- Holds two spring clamps side by side on a transformer. Wires of 0.5 to 2.5 mm² enter from above, insulation or ferrule collar up to 5 mm.
- Datum: middle between the poles; y = 0 at the outer face of the bobbin's seat, positive outward; z = 0 at its top.
- Seat: two chambers at x = ±3.75, 6.6 mm wide, 2.6 mm deep behind a 1 mm wall that is 9.8 mm high. At x = 0 a finger's top lies at z = −17, out to y = 12.3; along its middle a 0.9 mm rib rises inward from y = 11, to z = −14.8 at y = 1.
- Neighbouring housings follow at 15 mm.
- At x = ±3.6 sits a metal cage: 5.8 mm wide, y = 3.8 to 20.7, z = −6.8 to −0.2. Its 3.2 mm tail at y = 14.4 goes down to z = −16.3 and is soldered from below. The clamp's leaf spring stands out of the cage up to z = 9.8, bent to an inside radius of 2.5 mm round y = 7.8, z = 6.6.
- A release pusher per pole, at y = 12.8 to 15.1, travels 3 mm and may be pressed with 80 N.
- A 2 mm test probe must reach each spring at y = 11.1.
- Wires pull up with 50 N.
- 80,000 a year; near mains voltage.

The cages and pushers are too large to enter from above, so each pole has a pocket open to its own side, closed later by a cover. A 1.2 mm web separates the poles. PA6-GF30 V0 is stiff and flame-retardant. The mould parts at the web; slides form the top and back.

The body is 14.9 mm wide for the 15 mm pitch. Each wire bore is 5 mm, then narrows to 2.7 mm just above the cage, which stops collars and any insulation thicker than that. The insulation of 0.5 mm² wire can be as thin as 2.1 mm and slips through, so wires must be stripped by at least 8 mm: the bare end then meets the pocket's floor, 7.6 mm below the throat's mouth, before the insulation gets there. A ledge 1.5 mm thick ends the pusher's stroke, and a 2.1 mm hole admits the probe. The skirt stays open below for soldering.

Two tapered feet, 6 mm wide, snap through the chambers with 0.6 mm barbs. The web runs down to rest on the finger, so pushing a wire in does not tip the housing.

The feet are the weak point: with 2.4 mm roots, the most that suits chambers 2.6 mm deep, they would by estimate reach the material's limit near 42 N, short of 50 N. Their roots are therefore 2.8 mm thick, which brings 42 × (2.8/2.4)² = 57 N. Such feet don't fit chambers 2.6 mm deep, so the bobbin's designer is asked for 3 mm: its seat wall and fingers move out by 0.4 mm.

The model, in CadQuery:

```python
"""Terminal housing."""

from math import cos, radians, tan
import cadquery as cq

DRAFT = 0.5
CORE_W = 96
WINDOW_H = CORE_W / 2
TUBE_H = WINDOW_H - 0.4
PITCH = 7.5
RIB_T = 0.9
SEAT_TOP = 64.6
SEAT_H = 9.8
SEAT_WALL = 1
MODULE_X, POLE_X, WEB_X, COVER_T, RIM = PITCH - 0.05, 3.6, 0.6, 0.8, 0.9
COVER_X = MODULE_X - COVER_T
TOP, STEP_Z, HEEL_Z, SKIRT_Z = 18.8, 14.2, -12.3, -16.5
FRONT, BROW, STEP_Y, BACK, FLUTE_Y = 24.4, 23.8, 9.6, -0.5, 1.9
ROOF, CEILING = TOP - RIM, 10.6
SKIRT_EDGE = [(10, HEEL_Z), (16.4, SKIRT_Z)]
LOWER_BACK = [(0, 0), (0, -8.3), (1, -9.2), (1, HEEL_Z)]
PROP_Y, PROP_Z = (7, 11, 16), TUBE_H - SEAT_TOP
BROW_Z, BROW_RAMP, SHOULDER_R, PAD_W = 10, 1.3, 2.4, 5.6
MARKER_SLOT, MARKER_PIT, MARKER_NIB, PIT_Y = (2.6, 1.6, 7), (1, 1.2, 1.2), (1.1, 1.2, 1), 5
STEP_SLOT, STEP_SLOT_Y = (4.6, 2.2, 1.2), 7.9
ENTRY_Y, ENTRY_W, ENTRY_L, ENTRY_R = 19.25, 5.6, 6.3, 2.3
BORE_BACK, BORE, FUNNEL_Z = ENTRY_Y - ENTRY_L / 2, 5, 14  # passes the collar of a 2.5 mm2 ferrule to DIN 46228-4
THROAT_Y, THROAT, THROAT_Z = 17, 2.7, 0.7
TEST_Y, TEST_D = 11.1, 2.1  # for a 2 mm probe
PLUG_W, PLUG_TOP, PLUG_CHEEK, PLUG_BACK = 6, 4.8, 1.1, -3.85  # roots 2.8 thick, for chambers 3 deep
PLUG_FACE, PLUG_T, PLUG_BARB = -SEAT_WALL - 0.05, 1.5, 0.6
PUSHER_Y0 = 12.8
PUSHER_Y1 = 15.1
PUSHER_W = 4.2
NECK_Y = 13.7
PLAY = 0.2
LEDGE_Z, LEDGE_T = 13.7, 1.5
BAR_T, BAR_R, BAR_W, BAR_BACK, BAR_FACE, BAR_TOP, BAR_FLOOR = 0.91, 0.8, 5.8, 4.7, 19.8, -0.2, -6.8
CAGE_FLAT = BAR_T + BAR_R - BAR_W / 2
TAIL_Y = 14.4
TAIL_W = 3.2
LEAF_T = 0.61
BOW_R = 2.5
LEG_ANGLE = 68
TOE_ANGLE = 20
KNEE_Y = 13.3
EDGE_Z = -1.5
LEAF_BACK = BAR_BACK + LEAF_T / 2


def toe_z(y, depth=0):
    """Height of the clamp spring's flat toe, at a depth under its upper face."""
    return EDGE_Z + (BAR_FACE - y) * tan(radians(TOE_ANGLE)) - depth / cos(radians(TOE_ANGLE))


def on_leg(y):
    """A point on the middle line of the clamp spring's steep leg."""
    return y, toe_z(KNEE_Y, LEAF_T / 2) + (KNEE_Y - y) * tan(radians(LEG_ANGLE))


BOW_Y, BOW_Z = BAR_BACK + LEAF_T + BOW_R, on_leg(LEAF_BACK)[1] - (BOW_R + LEAF_T / 2) * tan(radians(45 + LEG_ANGLE / 2))
PEGS = [(BOW_Y + 0.2, BOW_Z), (5.8, -9.1), (18.6, -9.1)]
PEG_D = 2
PEG_L = 3
BOSS_R = 2.1
SKIRT_BACK = 1 + RIM
SKIRT_FRONT = BROW - RIM
TONGUE_T = 1
LOW_TONGUE_H = 1.3
TONGUES = [[(SKIRT_FRONT - TONGUE_T / 2, z) for z in (-12, 13)],
           [*[(SKIRT_BACK + TONGUE_T / 2, z) for z in (-11, 2)], (3.2, 2), (3.2, 11.9), (8.5, 11.9)]]
LOW_TONGUE = [TONGUES[1][-1], (11.3, 11.9), (11.3, 14.5)]


def outline(*points):
    """A face within these corners, whichever way round they run."""
    face = cq.Face.makeFromWires(cq.Wire.makePolygon(points, close=True))
    if face.normalAt().z > 0:
        return face
    return cq.Face.makeFromWires(cq.Wire.makePolygon(points[::-1], close=True))


def rect(u0, v0, u1, v1):
    return outline((u0, v0), (u1, v0), (u1, v1), (u0, v1))


def merged(first, *others):
    """One face from overlapping ones."""
    return first.fuse(*others).clean().Faces()[0]


def rounded_shoulder(face, radius):
    """The face with the back corner of its top edge rounded."""
    corner = cq.Workplane(obj=face).vertices(">Y").vertices("<X").vals()
    return face.fillet2D(radius, corner)


def prism(face, x, length, draft=0):
    """A side view's face, extruded along X from the plane at x, with walls that lean in by the draft."""
    if draft:
        base = face.outerWire()
        end = base.offset2D(-abs(length) * tan(radians(draft)), "intersection")[0]
        solid = cq.Solid.makeLoft([base, end.moved(cq.Location((0, 0, length)))])
    else:
        solid = cq.Solid.extrudeLinear(face, cq.Vector(0, 0, length))
    return cq.Workplane(obj=solid.moved(cq.Location(cq.Plane.named("YZ", (x, 0, 0)))))


def cover_outline():
    """A side cover lies inside the housing's rim, runs out at the skirt, and keys through the rim at the step."""
    out = 1
    side = outline((1 + RIM, HEEL_Z - out), *[(y, z - out) for y, z in SKIRT_EDGE], (BROW - RIM, SKIRT_Z - out), (BROW - RIM, TOP - RIM),
                   (STEP_Y + RIM, TOP - RIM), (STEP_Y + RIM, STEP_Z - RIM), (BACK + RIM, STEP_Z - RIM), (BACK + RIM, PLUG_TOP),
                   (0.1 + RIM, 0), (0.1 + RIM, -7.9), (1 + RIM, -8.8))
    return merged(rounded_shoulder(side, SHOULDER_R - RIM), rect(STEP_Y - out, STEP_Z, STEP_Y + 2, STEP_Z + 1.3))


def throat_outline(gap):
    """The wire's bore narrows to a throat, which stops collars and thicker insulation just over the cage."""
    back = [(THROAT_Y, BAR_TOP + 0.1), (THROAT_Y, THROAT_Z), (BORE_BACK, THROAT_Z + 1.3)]
    front = [(BORE_BACK + BORE, THROAT_Z + 1.3), (THROAT_Y + THROAT, THROAT_Z), (THROAT_Y + THROAT, BAR_TOP + 0.1)]
    return [(y + gap, z) for y, z in back], [(y - gap, z) for y, z in front]


def wire_guide(wall, gap):
    """A ramp on the side of the throat, which leads the wire past the cage's wall"""
    back, front = throat_outline(gap)
    side = outline(*back, (back[-1][0], THROAT_Z + 3), (front[0][0], THROAT_Z + 3), *front)
    ramp = (
        cq.Workplane("XZ")
        .polyline([(wall, BAR_TOP), (CAGE_FLAT, BAR_TOP), (CAGE_FLAT, THROAT_Z), (wall, THROAT_Z + (CAGE_FLAT - wall) * 3 / 2)])
        .close()
        .extrude(-FRONT)
    )
    return prism(side, wall, CAGE_FLAT - wall).intersect(ramp)


def tongue(*paths):
    """Plan of a cover's tongues and their grooves, from the square corners of their middle lines."""
    half = TONGUE_T / 2
    runs = [sorted(run) for path in paths for run in zip(path, path[1:])]
    return [rect(y0 - half, z0 - half, y1 + half, z1 + half) for (y0, z0), (y1, z1) in runs]


def pole_pocket():
    """The room for one pole's pusher, spring, wire and bar, with the cover's recess"""
    cage0, cage1, top, floor, under = BAR_BACK - BAR_T - 0.12, BAR_FACE + BAR_T + 0.12, BAR_TOP + 0.1, BAR_FLOOR - 0.06, BAR_FLOOR - 1.4
    guide0, guide1, slot0, slot1 = PUSHER_Y0 - PLAY, PUSHER_Y1 + PLAY, TAIL_Y - TAIL_W / 2 - 0.5, TAIL_Y + TAIL_W / 2 + 0.5
    back, front = throat_outline(0)
    room = outline(
        (cage0, floor), (cage0, top), (BAR_BACK - PLAY, top), (BAR_BACK - PLAY, CEILING), (guide0, CEILING),
        (guide0, LEDGE_Z - LEDGE_T), (NECK_Y - PLAY, LEDGE_Z - LEDGE_T), (NECK_Y - PLAY, LEDGE_Z), (guide0, LEDGE_Z),  # pusher's ledge
        (guide0, ROOF), (guide1, ROOF), (guide1, toe_z(guide1) + 0.4),  # pusher's guide
        *back, (BORE_BACK, ROOF), (BORE_BACK + ENTRY_L, ROOF), (BORE_BACK + BORE, FUNNEL_Z), *front,  # wire's bore
        (cage1, top), (cage1, floor), (slot1, floor), (slot1, under - 1), (slot0, under - 1), (slot0, floor))  # cage's seat, tail's slot
    pocket = prism(room, COVER_X, WEB_X - COVER_X, DRAFT)
    # skirt round the solder hook; grooves that core the walls and wedge the cover's tongues by their draft
    grooves = merged(rect(SKIRT_BACK, SKIRT_Z - 1, SKIRT_FRONT, under), *tongue(*TONGUES))
    pocket = pocket.union(prism(grooves, COVER_X, WEB_X - COVER_X, DRAFT))
    # shallow groove beside the test hole
    pocket = pocket.union(prism(merged(*tongue(LOW_TONGUE)), COVER_X, -LOW_TONGUE_H - 0.1))
    # spring post and two bosses for the cover's pegs
    pocket = pocket.cut(cq.Workplane("YZ").pushPoints(PEGS).circle(BOSS_R).extrude(MODULE_X, taper=DRAFT))
    pocket = pocket.union(
        cq.Workplane("YZ", origin=(COVER_X, 0, 0)).pushPoints(PEGS).circle(PEG_D / 2).extrude(-PEG_L - 2.5)
    )
    return pocket.union(prism(cover_outline(), COVER_X, 2 * COVER_T))


def plug_outline():
    """A tapered, barbed foot that snaps through a chamber of the bobbin."""
    catch, back = -SEAT_H - 0.1, PLUG_FACE - PLUG_T
    return outline((0, 0), (0, PLUG_TOP), (PLUG_BACK + 0.7, PLUG_TOP), (PLUG_BACK, PLUG_TOP - 1), (PLUG_BACK, 0), (back, catch),
                   (back, catch - 2.4), (PLUG_FACE - 0.1, catch - 2.4), (PLUG_FACE + PLUG_BARB, catch - 0.5),
                   (PLUG_FACE + PLUG_BARB, catch), (PLUG_FACE, catch), (PLUG_FACE, 0))


plug0, plug1 = (PITCH - PLUG_W) / 2, (PITCH + PLUG_W) / 2

# one pole: its foot, then the stepped body
housing = prism(plug_outline(), plug0, PLUG_W, DRAFT)
side = outline(*SKIRT_EDGE, (FRONT, SKIRT_Z), (FRONT, BROW_Z - BROW_RAMP), (BROW, BROW_Z), (BROW, TOP), (STEP_Y, TOP),
               (STEP_Y, STEP_Z), (BACK + 0.8, STEP_Z), (BACK, STEP_Z - 1), (BACK, 0), *LOWER_BACK)
housing = housing.union(prism(rounded_shoulder(side, SHOULDER_R), 0, MODULE_X, DRAFT))
# marking pad
housing = housing.union(prism(rect(BROW - 0.5, BROW_Z - 2, FRONT, TOP - 0.2), 0, PAD_W / 2, DRAFT))
# the web runs down between the solder hooks and props the module on a finger of the bobbin
prop = outline((PROP_Y[0], 0), *zip(PROP_Y, (PROP_Z + 1.4, PROP_Z, PROP_Z)), (PROP_Y[2], 0))
housing = housing.union(prism(prop, 0, WEB_X))
# flute in the back; the foot's head is cored between two cheeks
housing = housing.cut(
    cq.Workplane(origin=(RIB_T / 2, FLUTE_Y - 6, PLUG_TOP + 0.2))
    .box(plug1 - PLUG_CHEEK - RIB_T / 2, 6, TOP - PLUG_TOP - 0.2, centered=False)
)
housing = housing.cut(
    cq.Workplane(origin=(plug0 + PLUG_CHEEK, 0.3 - 6, 0))
    .pushPoints([(0, 0, z) for z in (1.2, PLUG_TOP - 1)])
    .box(PLUG_W - 2 * PLUG_CHEEK, 6, 1.4, centered=False)
)
housing = housing.cut(pole_pocket())
# wire entry and pusher's window, test hole, marker slot
housing = housing.cut(
    cq.Workplane(origin=(POLE_X, ENTRY_Y, TOP))
    .rect(ENTRY_W, ENTRY_L - 0.2)
    .extrude(-RIM - 0.2)
    .edges("|Z")
    .fillet(ENTRY_R)
)
housing = housing.cut(
    cq.Workplane(origin=(POLE_X, (PUSHER_Y0 + PUSHER_Y1) / 2, TOP))
    .rect(PUSHER_W + 2 * PLAY, PUSHER_Y1 - PUSHER_Y0 + 0.28)
    .extrude(-RIM - 0.2)
)
housing = housing.cut(
    cq.Workplane(origin=(POLE_X, TEST_Y, TOP)).circle(TEST_D / 2).extrude(-(TOP - CEILING + 0.2))
)
housing = housing.cut(cq.Workplane(origin=(0, TEST_Y, TOP)).box(*MARKER_SLOT))
# slot, pit and nibs on the step
housing = housing.cut(cq.Workplane(origin=(PITCH / 2, STEP_SLOT_Y, STEP_Z)).box(*STEP_SLOT))
housing = housing.cut(cq.Workplane(origin=(PITCH / 2, PIT_Y, STEP_Z)).box(*MARKER_PIT))
for x in (0, COVER_X - 0.7):
    housing = housing.union(cq.Workplane(origin=(x, STEP_Y, STEP_Z)).box(*MARKER_NIB))
housing = housing.mirror("YZ", union=True)
# the left pole has its guide on the cover
housing = housing.union(wire_guide(WEB_X - POLE_X, -0.1).translate((POLE_X, 0, 0)))

result = housing
```
